Each sliding row of a can gripper is a 30 mm square steel tube under vacuum, with a 15 mm wide profile rail on top. This part joins the rail to the tube and must not open the tube's wall. Along the tube, from its middle cup, the rail runs from −64 to 76 mm, with M4 screws at −54, 6 and 66 mm that reach 4.8 mm below its foot. The foot lies 6 mm above the tube and must be straight and in line with the cups. A hose fitting ends at −68 mm and an upright plate starts at 102 mm. Two carriages on the rail load it with about 400 N each, up or down. Production is 30 a year.

The screws need thread, but a hole through the tube would leak. A separate bar on top solves this: its M4 holes run through the bar only and end on the closed wall. They are tapped before the bar is welded on.

The bar is S235, as wide as the tube, and 144 mm long for the 140 mm rail. It stays 2 mm clear of the fitting. Welding will bend it, so I start with 8 mm plate, laser cut, and mill a groove afterwards down to the 6 mm height. This gives a straight seat in line with the cups.

The groove is 15.06 mm wide, 0.06 mm more than the rail. Its two shoulders, 2 mm high, align the rail without a jig. The 6 mm left under the rail holds the full 4.8 mm of screw.

The part in CadQuery (millimetres):

```python
"""Rail bed."""

import cadquery as cq

TUBE = 30
THICK = 8
RAIL_W = 15
RAIL_HOLES = 60
RAILS = {"left": (-90.5, 143, 3), "right": (121, 200, 4), "cross": (6, 140, 3)}  # middle, length, screws
SEAT_PLAY = 0.06
BED_T, BED_L, BED_STOCK = 6, 144, THICK
UP = (True, True, False)


def holes(d, spots):
    """Round holes through the stock, as a tool to cut with."""
    return cq.Workplane("XY").pushPoints(spots).circle(d / 2).extrude(BED_STOCK)


def rail_holes(rail):
    middle, _, count = RAILS[rail]
    return [middle + (k - (count - 1) / 2) * RAIL_HOLES for k in range(count)]


middle = RAILS["cross"][0]
seat = (
    cq.Workplane("XY", origin=(0, middle, BED_T))
    .box(RAIL_W + SEAT_PLAY, BED_L, BED_STOCK, centered=UP)
)
bed = (
    cq.Workplane("XY", origin=(0, middle, 0))
    .box(TUBE, BED_L, BED_STOCK, centered=UP)
    .edges("|Z")
    .fillet(1)
    .cut(holes(4, [(0, y) for y in rail_holes("cross")]))
    .cut(seat)
)

result = bed
```
